A servo's gear train needs a cover that also hangs the whole servo in its tray. From the joint with the 40.5 x 20.5 mm metal case (z 0, x from mid-length), it carries a 13 x 3.5 mm ball bearing at x 10.1 from z 9.6, loaded with 519 N sideways, and two 5 x 3 mm bushes at x -0.9 and -9.9 from z 9.85; a 17.28 mm wheel turns under the bearing up to z 6.7, and the horn's hub starts at z 17.2. A glued label, 18.4 x 15.4 mm and 0.15 mm thick, lies flush in the roof, centred at x -8.3. The case offers four corner pads 1 mm high, set in 0.95 mm, and 2 mm tapping screws at ±17.6, ±7.6 that reach z 7.8, while four rubber grommets on a 50.5 x 10.2 mm pattern, each with a 4.9 mm neck 2.5 mm long and a 4.2 mm wide tail, slide in from the ends with their necks starting at z 3.6; build 5,000 a year for oily, shaking models.

Bearing, bushes and lugs have to sit in one piece, so it is moulded in glass-filled nylon, parted on top of the lugs.

- The bearing presses into a 12.96 mm seat. 519 N on 13 x 3.5 mm is 11 MPa, which the nylon bears.
- The bushes press into 4.96 mm holes in 7.6 mm bosses.
- Gear positions depend on how the cover sits, so eight small ribs crush by 0.04 mm on the case's pads and centre it.
- Walls are 1.2 mm and the roof 1.3 mm. Two screw bosses are cut back to clear the wheel by at least 0.25 mm.
- The screws cut their thread in 1.65 mm pilots, 11 mm deep.
- The lugs are 2.5 mm thick and span 54.5 mm. Each slot is a 4.8 mm hole with a 4.1 mm mouth, so the grommet snaps in and stays.

A notched boss 1.9 mm high surrounds the 6.4 mm shaft hole and ends below the horn.

The part in CadQuery (millimetres):

```python
"""Top cover."""

import math
import cadquery as cq

LENGTH, WIDTH, CORNER_R = 40.5, 20.5, 1.8
BOTTOM_H, CASE_H, TOP_H = 5.2, 21, 14.2
CASE_Z = BOTTOM_H
TOP_Z = CASE_Z + CASE_H
DRAFT = 0.5  # degrees, on moulded walls
INSIDE_R = 0.4  # where moulded walls meet a floor
RIM, RIM_R, RIM_PLAY = 0.8, 1.5, 0.15  # the covers' rebates, and their play a side on the centre case's corners
SCREW_X = 17.6
SCREW_Y = 7.6
CASE_SCREW_PILOT = 1.65
SCREWS = [(sx * SCREW_X, sy * SCREW_Y) for sx in (-1, 1) for sy in (-1, 1)]
LEAD_IN, RELIEF = 0.3, 0.2


class Teeth:
    def __init__(self, module, count, shift):
        self.module, self.count, self.shift = module, count, shift

    @property
    def tip_d(self):
        return self.module * (self.count + 2 + 2 * self.shift)


def centres(pinion, wheel):
    return pinion.module * (pinion.count + wheel.count) / 2


SHIFT = 0.4  # pinions out, wheels in
PINION_2, WHEEL_3 = Teeth(0.3, 12, SHIFT), Teeth(0.3, 48, -SHIFT)
PINION_3, OUTPUT_WHEEL = Teeth(0.4, 13, SHIFT), Teeth(0.4, 42, -SHIFT)
OUTPUT_X = 10.1
CENTRE_X = OUTPUT_X - centres(PINION_3, OUTPUT_WHEEL)
OUTER_X = CENTRE_X - centres(PINION_2, WHEEL_3)
CORNER_PAD_H = 1
SPINE_Z = 25.05
BUSH_D = 5
BUSH_L = 3
BUSH_FLANGE_T = 0.3
BUSH_BOSS_D = 7.6
NYLON_PRESS = 0.04
END_PLAY = 0.05
BEARING_D = 13
BEARING_W = 3.5
UPPER_BEARING_Z = 35.8
PINION_1_L = 3
PINION_3_L = 7.5
EDGE = 0.1  # broken edges of small turned pieces
GEAR_1_Z = SPINE_Z + END_PLAY
GEAR_3_Z = GEAR_1_Z + PINION_1_L + END_PLAY
TOP_BUSH_Z = GEAR_3_Z + PINION_3_L + 2 * END_PLAY + BUSH_FLANGE_T
WALL, ROOF, TOP_CHAMFER, TOP_DRAFT = 1.2, 1.3, 1.2, 1.5
BOSS_D, BOSS_H, BOSS_CHAMFER, BOSS_DISH_D, BOSS_DISH, NOTCH_W, SHAFT_HOLE = 13, 1.9, 0.4, 10.6, 0.6, 1.6, 6.4
NOTCHES = 4  # evenly round the boss
COVER_BOSS_R, PILOT_DEPTH, BEARING_BOSS_D, LEDGE_D, LEDGE_H = 2, 11, 15.2, 11.2, 0.9
RIB_R, RIB_CRUSH, RIB_BACK = 0.5, 0.04, 0.9  # eight crush ribs centre it on the case's pads
LUG_SPAN, LUG_T, LUG_UP, LUG_R = 54.5, 2.5, 3.6, 1.5
MOUNT_X, MOUNT_Y, LUG_HOLE, LUG_MOUTH = 25.25, 5.1, 4.8, 4.1  # fits the standard servo tray, 41.5 x 21
LABEL_X, LABEL_L, LABEL_W, LABEL_R, LABEL_T, LABEL_PLAY = -8.3, 18.4, 15.4, 2, 0.15, 0.15


def level(z):
    return cq.Workplane("XY", origin=(0, 0, z))


def rounded(length, width, radius):
    return cq.Sketch().rect(length, width).vertices().fillet(radius).reset()


def outline(inset=0, radius=None):
    """The case seen from above, drawn in by inset."""
    return rounded(LENGTH - 2 * inset, WIDTH - 2 * inset, radius or CORNER_R - inset)


def drafted(plan, z, height, angle=DRAFT):
    """The plan at level z, drawn up (or down, for a negative height) with its sides leaning in."""
    return level(z).placeSketch(plan).extrude(height, taper=angle)


def stud(points, z, diameter, height, angle=DRAFT):
    """Round bosses or holes with draft, narrowing upward."""
    cone = cq.Solid.makeCone(diameter / 2, diameter / 2 - height * math.tan(math.radians(angle)), height)
    return level(z).pushPoints(points).eachpoint(lambda loc: cone.moved(loc), True, True)


def lead_in(points, z, diameter, size=LEAD_IN):
    """A chamfer at the mouth of holes that run up from level z."""
    return stud(points, z, diameter + 2 * size, size, 45)


def corner_posts(radius, z, height, reach=4):
    """Four posts round the case screws, each filled out into its corner."""
    post = rounded(2 * reach, 2 * reach, radius)
    places = [
        cq.Location(cq.Vector(x + math.copysign(reach - radius, x), y + math.copysign(reach - radius, y), 0))
        for x, y in SCREWS
    ]
    return level(z).placeSketch(*[post.moved(place) for place in places]).extrude(height, taper=-DRAFT)


lug_top, ceiling, bearing_up, bush_up = LUG_UP + LUG_T, TOP_H - ROOF, UPPER_BEARING_Z - TOP_Z, TOP_BUSH_Z - TOP_Z
swell = lug_top * math.tan(math.radians(DRAFT))  # the walls are widest at the parting line, on top of the lugs
widest = outline(-swell)
rib_inset, seat_d = RIM + RIM_PLAY + RIB_CRUSH - RIB_R, BEARING_D - NYLON_PRESS

cover = drafted(widest, lug_top, TOP_H - lug_top, TOP_DRAFT).faces(">Z").edges().chamfer(TOP_CHAMFER)
cover = cover.union(drafted(widest, lug_top, -lug_top))

# Lugs, with a keyhole for each grommet
cover = (
    cover.union(drafted(rounded(LUG_SPAN, WIDTH + 2 * swell, LUG_R), lug_top, -LUG_T))
    .cut(level(LUG_UP).rarray(2 * MOUNT_X, 2 * MOUNT_Y, 2, 2).circle(LUG_HOLE / 2).extrude(LUG_T))
    .cut(level(LUG_UP).rarray(LUG_SPAN, 2 * MOUNT_Y, 2, 2).rect(LUG_HOLE, LUG_MOUTH).extrude(LUG_T))
)

# The output boss with its notched rim, and the label's recess
output = [(OUTPUT_X, 0)]
boss = stud(output, TOP_H, BOSS_D, BOSS_H, 2 * DRAFT).faces(">Z").edges().chamfer(BOSS_CHAMFER)
boss_top = TOP_H + BOSS_H
label = rounded(LABEL_L + 2 * LABEL_PLAY, LABEL_W + 2 * LABEL_PLAY, LABEL_R + LABEL_PLAY)
cover = (
    cover.union(boss)
    .cut(level(boss_top).pushPoints(output).circle(BOSS_DISH_D / 2).extrude(-BOSS_DISH))
    .cut(
        level(boss_top)
        .center(OUTPUT_X, 0)
        .polarArray(BOSS_D / 2, 0, 360, NOTCHES)
        .rect(BOSS_D / 3, NOTCH_W)
        .extrude(-BOSS_DISH)
    )
    .cut(level(TOP_H).center(LABEL_X, 0).placeSketch(label).extrude(-LABEL_T))
)

# The gear room, with its crush ribs and seats
rebate = (
    outline(RIM, RIM_R)
    .rarray(LENGTH - 2 * rib_inset, 2 * (SCREW_Y - RIB_BACK), 2, 2)
    .circle(RIB_R, mode="s")
    .reset()
    .rarray(2 * (SCREW_X - RIB_BACK), WIDTH - 2 * rib_inset, 2, 2)
    .circle(RIB_R, mode="s")
    .reset()
)
room_h = ceiling - CORNER_PAD_H
room = (
    drafted(outline(WALL), CORNER_PAD_H, room_h)
    .cut(corner_posts(COVER_BOSS_R, CORNER_PAD_H, room_h))
    .faces(">Z")
    .edges()
    .fillet(INSIDE_R)
)
cover = (
    cover.cut(level(0).placeSketch(rebate).extrude(CORNER_PAD_H))
    .cut(room)
    # two screw bosses are eased for the output wheel
    .cut(stud(output, CORNER_PAD_H, OUTPUT_WHEEL.tip_d + 2 * LEAD_IN, bearing_up - CORNER_PAD_H))
    .union(stud(output, bearing_up, BEARING_BOSS_D, ceiling - bearing_up, -DRAFT))
)

bushes = [(CENTRE_X, 0), (OUTER_X, 0)]
bush_d = BUSH_D - NYLON_PRESS
cover = (
    cover.union(stud(bushes, bush_up, BUSH_BOSS_D, ceiling - bush_up, -DRAFT))
    .cut(level(bush_up).pushPoints(bushes).circle(bush_d / 2).extrude(BUSH_L + EDGE))
    .cut(lead_in(bushes, bush_up, bush_d, RELIEF))
)

cover = (
    cover.cut(level(bearing_up).pushPoints(output).circle(seat_d / 2).extrude(BEARING_W))
    .cut(lead_in(output, bearing_up, seat_d))
    .cut(level(bearing_up).pushPoints(output).circle(LEDGE_D / 2).extrude(BEARING_W + LEDGE_H))
    .cut(level(bearing_up).pushPoints(output).circle(SHAFT_HOLE / 2).extrude(TOP_H))
    .cut(stud(SCREWS, CORNER_PAD_H, CASE_SCREW_PILOT, PILOT_DEPTH))
    .cut(lead_in(SCREWS, CORNER_PAD_H, CASE_SCREW_PILOT))
)

result = cover
```
